When a spool pays out wire to a soft glove, nothing at the far end pulls the wire away. This roller has to do it, by friction.

It is pressed on a knurled 4 mm shaft that turns 26/18 times as fast as the spool. The spool gives out wire at a radius of 4.77 mm. The roller's surface should outrun the wire by 10 to 25%, so that the wire stays taut, and it will slip all the time that it feeds. Two rollers share 9.8 mm of shaft between a collar and a pinion, one for each wire. A brass idler presses the 0.53 mm wire rope against each with 3 N. The housing round the rollers has a bore of 9.6 mm.

It runs dry at room temperature. 400 a year, and the workshop will replace worn ones.

Friction on steel wire, with constant slip, asks for a tough elastic surface, so the roller is TPU, turned from bar.

Speed settles the diameter. At 8 mm the surface runs 26/18 x 4/4.77 = 1.21 times as fast as the wire. If the wire sinks 0.23 mm into the surface, the ratio falls to 26/18 x 3.77/4.77 = 1.14, still inside the range. The housing keeps 0.8 mm of clearance all round.

The length is 4.9 mm, half of the shared space, so collar and pinion locate both rollers without spacers. The 3.9 mm bore is 0.1 mm under the shaft's size, and the knurl bites into it.

Chamfers of 0.2 mm break the outer edges. Both ends are alike, so a roller can be fitted either way round.

The part in FreeCAD (millimetres):

```python
"""Feeder roller."""

import FreeCAD as App
import Part
from FreeCAD import Vector

SHAFT_D = 4
TRACK_Z = (15, 20)
FEEDER_D = 8
ROLLER_H = 4.8
FEEDER_BORE = SHAFT_D - 0.1
FEEDER_H = (TRACK_Z[1] - TRACK_Z[0] + ROLLER_H) / 2


def roller_outline(d, bore, height):
    return [(bore / 2, 0), (d / 2 - 0.2, 0), (d / 2, 0.2), (d / 2, height - 0.2), (d / 2 - 0.2, height), (bore / 2, height)]


outline = roller_outline(FEEDER_D, FEEDER_BORE, FEEDER_H)

points = [Vector(x, 0, z) for x, z in outline]
section = Part.Face(Part.makePolygon(points + [points[0]]))
part = section.revolve(Vector(0, 0, 0), Vector(0, 0, 1), 360)

result = part
Part.show(result)
```
